At the end of a small robot arm, a bought suction-cup holder must be carried 38 mm ahead of the wrist axis, square to the arm. The wrist offers a tongue 42 mm wide and 5 mm thick, its top 4 mm below the axis, running from an upright step at 16.5 mm to its end at 29.3 mm, with M4 threads at 23.3 mm, 15 mm either side of the middle. The holder has an M10 × 1 bush with 14.5 mm of thread above its hexagon, which must seat 9 mm below the axis, and a nut 16 mm across flats and 3.5 mm high; it lifts 0.2 kg and pushes back with up to 4.6 N. Make 100 a year.

The load is a few newtons, so fit matters more than strength, and printed PETG will do. I print it in red.

The plate laps over the tongue with 5 mm of thickness and butts against the upright step with 0.2 mm of play. Over 42 mm of width that step squares it, and the two M4 screws only hold it down. In front of the tongue it drops to the holder's seat, which makes it 10 mm thick there. Plate and nut then use 13.5 of the 14.5 mm of thread.

The nose has a radius of 9.6 mm, just enough to carry the nut, which is 18.5 mm over its corners. Straight flanks run from there back to the full width. The hole is 10.4 mm, an easy fit for the bush. Printed on its top face, the plate has its lap upward and needs no support.

CAD program (build123d, mm):

```python
"""Tool plate. Laps over the wrist block's tongue; the step between them squares it."""

import math
from build123d import *

M4_HOLE = 4.4
LEAD = 0.4                                  # lead-in of seats and bores
BLOCK_HALF = 21
BLOCK_BOTTOM = -9
LAP_X, LAP_Z, TOOL_TOP = (16.5, 29.3), -4, 1
TOOL_SCREW = (23.3, 15)
CUP_X, NOSE_R, BUSH_D = 38, 9.6, 10         # M10 x 1 bush
UP = (Align.CENTER, Align.CENTER, Align.MIN)
DOWN = (Align.CENTER, Align.CENTER, Align.MAX)


def polar(r, angle):
    return r * math.cos(math.radians(angle)), r * math.sin(math.radians(angle))


def both_sides(points):
    """A closed outline from its half above the X axis."""
    return [*points, *[(x, -y) for x, y in reversed(points) if y]]


def outline(points):
    """A polygon in the current sketch, whichever way its corners run."""
    area = sum(a[0] * b[1] - b[0] * a[1] for a, b in zip(points, [*points[1:], points[0]]))
    Polygon(*(points if area > 0 else points[::-1]), align=None)


def prism(points, z0, z1, plane=Plane.XY, mode=Mode.ADD):
    with BuildSketch(plane.offset(z0)) as sketch:
        outline(points)
    extrude(sketch.sketch, z1 - z0, dir=plane.z_dir, mode=mode)


def bore(d, z0, z1, low=0, high=0):
    """A hole along Z at the current locations, with lead-in chamfers at its low and high mouth."""
    with Locations((0, 0, z0)):
        Cylinder(d / 2, z1 - z0, align=UP, mode=Mode.SUBTRACT)
        if low:
            Cone(d / 2 + low, d / 2, low, align=UP, mode=Mode.SUBTRACT)
    if high:
        with Locations((0, 0, z1)):
            Cone(d / 2, d / 2 + high, high, align=DOWN, mode=Mode.SUBTRACT)


corner = Vector(LAP_X[1] - CUP_X, BLOCK_HALF)
tangent = polar(NOSE_R, math.degrees(math.atan2(corner.Y, corner.X) - math.acos(NOSE_R / corner.length)))
with BuildPart() as plate:
    with BuildSketch(Plane.XY.offset(BLOCK_BOTTOM)):
        outline(both_sides([(CUP_X + tangent[0], tangent[1]), (LAP_X[1], BLOCK_HALF), (LAP_X[0] + 0.2, BLOCK_HALF)]))
        with Locations((CUP_X, 0)):
            Circle(NOSE_R)
    extrude(amount=TOOL_TOP - BLOCK_BOTTOM)
    chamfer(plate.edges().group_by(Axis.Z)[-1], LEAD)
    prism(both_sides([(LAP_X[1] + 0.2, BLOCK_HALF), (0, BLOCK_HALF)]), BLOCK_BOTTOM, LAP_Z, mode=Mode.SUBTRACT)
    with Locations((CUP_X, 0)):
        bore(BUSH_D + 0.4, BLOCK_BOTTOM, TOOL_TOP, LEAD, LEAD)
    with Locations(*[(TOOL_SCREW[0], way * TOOL_SCREW[1]) for way in (-1, 1)]):
        bore(M4_HOLE, LAP_Z, TOOL_TOP)

result = plate.part
```
